A coffee grinder's drawer sits in a box that is 82 mm square inside, and there is dead space on both sides of it. We want one part, used left and right, that deals with this space. That makes 40,000 a year.

Heights are from the base board, on which the drawer slides; widths are from the side wall's inner face. The drawer is 61 mm wide, 30 mm high and 89 mm long, and runs midway between the side walls, so its side begins at 10.5 mm and is 5 mm thick. The opening in the front wall is 62 mm wide, so its edge is at 10 mm, and it is 30.8 mm high.

The part guides the drawer, stops it from tipping as it is pulled out, and sends stray grounds into it. Grounds fall from the middle of the box, well above the drawer. Near the wall there is free height up to 70 mm. It is glued to the side wall. It touches dry coffee, and its only load is the drawer as it tips.

One constant section does all three jobs, so the part can be sawn from a bevelled beech strip and then rebated. It stays bare, as it touches coffee and is out of sight.

The lower part is 9.8 mm thick. Its face lies 0.2 mm behind the opening's edge, so the drawer can't catch on it, and leaves 0.7 mm beside the drawer. At 31 mm height a lip reaches out to 16 mm from the wall. With the drawer centred, it covers the 5 mm side completely, with 0.5 mm to spare, and it holds the drawer down when it tips, after 1 mm of play.

From the lip's edge, which is 2 mm thick, the top rises towards the wall at 50° to a height of 52 mm. Grounds slide down this slope and drop inside the drawer's side. The runner is 81.8 mm long, to drop between the front and back walls. The section is symmetrical along its length, so the same part fits both sides.

The model, in OpenSCAD:

```openscad
// Drawer runner. Fills the room beside the drawer, guides it, and sheds the grounds into it.

$fn = 96;

BOX = 98;
WALL_T = 8;
GLUE_PLAY = 0.2;
INSIDE = BOX - 2 * WALL_T;
DRAWER_W = 61;
DRAWER_H = 30;
DRAWER_PLAY = 0.5;
HEADROOM = 0.8;
OPENING_W = DRAWER_W + 2 * DRAWER_PLAY;
OPENING_H = DRAWER_H + HEADROOM;
RUNNER_BACK = 0.2;  // set back from the opening, so that nothing catches
RUNNER_W = 16;
RUNNER_LIP = 2;
CHUTE_ANGLE = 50;
RUNNER_L = INSIDE - GLUE_PLAY;
RUNNER_T = (INSIDE - OPENING_W) / 2 - RUNNER_BACK;
RUNNER_H = OPENING_H + RUNNER_BACK;
RUNNER = [
    [0, 0],
    [RUNNER_T, 0],
    [RUNNER_T, RUNNER_H],
    [RUNNER_W, RUNNER_H],
    [RUNNER_W, RUNNER_H + RUNNER_LIP],
    [0, RUNNER_H + RUNNER_LIP + RUNNER_W * tan(CHUTE_ANGLE)]
];

rotate([90, 0, 90])
    linear_extrude(height = RUNNER_L, center = true)
        polygon(RUNNER);
```
